This bar carries the tool through a 20 mm stroke, out and back. Build rate is 150 a year.

Datum: the drive pin's axis on the bar's top face, Y toward the tool. The bar runs in a head 38.1 mm wide and 15.9 mm deep, whose channel is 12.53 mm wide and 6.23 mm deep. Plates lap the top face's long edges by 1.85 mm. On the head's sides are stop buttons 1 mm high, 9.15 mm below datum and 2.9 mm off centre, toward -X at the rear and +X on the tool's side. The outward stop must be settable with a 10-32 screw.

A carrier 7.9 mm wide sits on top, held from below by 6-32 cap screws at Y ±12.7. The pin's 3.145 mm end enters the bar. The tool has a 1/4 inch shank along Y; its tip lies 58 mm from datum and takes 30 N sideways. The pin drives the bar along Y, and at a stop presses it on the button with up to 580 N. Lubrication is by hand only. Leave spare 10-32 holes for tooling at both ends.

A plain bar in the channel would need separate stops. Instead, a 12.5 mm square bar is notched from below, so that its lugs straddle the head and meet the buttons. The notch is 62.8 mm long: less 38.1 mm of head and 2 mm of buttons, that allows 22.7 mm. A 10-32 screw in the rear lug trims it to 20, and a second behind jams it.

The web left above the notch is 6.2 mm thick. At full reach the tool's 30 N acts about 48 mm outside the head, and even across a carrier screw's hole it gives under 10 MPa. The stops load the web more. At the wheel relief it is 5.8 mm thick, and the button's 580 N acts 6.25 mm below its middle and 2.9 mm to one side: 8 MPa of pull and 52 and 11 MPa of bending, about 71 MPa in all. The hardened steel's core yields at several hundred.

Hand oiling means the running faces must resist wear. So the bar is 16MnCr5, milled all over, case hardened on the web and ground. The wheel reliefs at the notch's ends have round corners, since sharp ones could crack in the quench.

The tool lug is 22.2 mm long and holds a socket drilled 18.5 mm deep and reamed to 17.5 mm, which is as far as the shank enters.

CAD program (build123d, mm):

```python
"""Cross slide."""

import math
from collections import namedtuple
from build123d import *

INCH = 25.4
MOUTH = 0.3  # chamfer at holes, shaft ends and edges
DRILL_POINT = 118
DOWN = (Align.CENTER, Align.CENTER, Align.MAX)
Thread = namedtuple("Thread", "name d pitch core")
NO_10 = Thread("10-32", 4.826, INCH / 32, 4.1)
CLEAR_6 = 3.8
SINK_6_D = 6.2
SINK_DEPTH = 3.8
RELIEF_DEPTH = 0.4
REAM_SHORT = 1  # a reamer stops this far above the drill's cone
BAR, WEB_T = 12.5, 6.2
NOTCH_L, TOOL_LUG_L, EYE_LUG_L = 62.8, 22.2, 14.3
NOTCH_R, NOTCH_RELIEF_W = 0.03 * INCH, INCH / 8  # wheel reliefs, round so that they don't crack in the quench
TOOL_END, EYE_END = NOTCH_L / 2 + TOOL_LUG_L, NOTCH_L / 2 + EYE_LUG_L
TOOL_PIN_D = INCH / 4
SOCKET_D = TOOL_PIN_D + 0.02  # reamed oversize, for a 1/4 inch tool shank
SOCKET_DEPTH = 18.5
TOOL_HOLES = [TOOL_END - 4.6, TOOL_END - 4.6 - 3 / 8 * INCH]
OFFSET = 2.9  # the three holes of the eye end pass each other, with even walls between and beside them
EYE_TOP_HOLE, EYE_SIDE_HOLE = EYE_END - 9.3, EYE_END - 3.7
LUG_SCREW_DOWN = BAR / 2 + OFFSET
CARRIER_SCREW_Y = INCH / 2
PIN_HOLE = INCH / 8
PIN_HOLE_MOUTH = 0.15


def pair(x, y):
    return [(x, -y), (x, y)]


def point_length(d):
    return d / 2 / math.tan(math.radians(DRILL_POINT / 2))


def facing(way, points):
    """Places for holes that open toward way."""
    return Locations(*[Plane(origin=p, z_dir=way).location for p in points])


def chamfered_hole(d, depth, mouth=MOUTH):
    Cylinder(d / 2, depth, align=DOWN, mode=Mode.SUBTRACT)
    Cone(d / 2, d / 2 + mouth, mouth, align=DOWN, mode=Mode.SUBTRACT)


def drilled_hole(d, depth):
    Cylinder(d / 2, depth, align=DOWN, mode=Mode.SUBTRACT)
    with Locations((0, 0, -depth)):
        Cone(0, d / 2, point_length(d), align=DOWN, mode=Mode.SUBTRACT)


def pilot(d):
    """The drill that goes before a reamer."""
    return round(d - 0.2, 1)


def blind_seat(d, depth):
    chamfered_hole(d, depth - REAM_SHORT)
    drilled_hole(pilot(d), depth)


with BuildPart() as bar:
    with Locations((0, (TOOL_END - EYE_END) / 2)):
        Box(BAR, TOOL_END + EYE_END, BAR, align=DOWN)
    chamfer(bar.edges().filter_by(Axis.Y, reverse=True), MOUTH)
    with BuildSketch(Plane.YZ):  # the notch rides over the head; its ends are the stops
        with Locations((0, -WEB_T)):
            Rectangle(NOTCH_L, BAR, align=(Align.CENTER, Align.MAX))
        with Locations(*[(way * (NOTCH_L - NOTCH_RELIEF_W) / 2, RELIEF_DEPTH - WEB_T) for way in (-1, 1)]):
            RectangleRounded(NOTCH_RELIEF_W, BAR, NOTCH_R, align=(Align.CENTER, Align.MAX))
    extrude(amount=BAR, both=True, mode=Mode.SUBTRACT)
    with facing((0, 0, -1), [(x, y, -WEB_T) for x, y in pair(0, CARRIER_SCREW_Y)]):
        CounterBoreHole(CLEAR_6 / 2, SINK_6_D / 2, SINK_DEPTH)
    chamfered_hole(PIN_HOLE, WEB_T, PIN_HOLE_MOUTH)
    with facing((0, 1, 0), [(0, TOOL_END, -BAR / 2)]):
        blind_seat(SOCKET_D, SOCKET_DEPTH)
    with Locations(*[(0, y) for y in TOOL_HOLES], (OFFSET, -EYE_TOP_HOLE)):
        Hole(NO_10.d / 2)
    with facing((1, 0, 0), [*[(0, y, -BAR / 2) for y in TOOL_HOLES], (0, -EYE_SIDE_HOLE, OFFSET - BAR / 2)]):
        Hole(NO_10.d / 2)
    with facing((0, -1, 0), [(-OFFSET, -EYE_END, -LUG_SCREW_DOWN)]):
        Cylinder(NO_10.d / 2, EYE_LUG_L, align=DOWN, mode=Mode.SUBTRACT)

result = bar.part
```
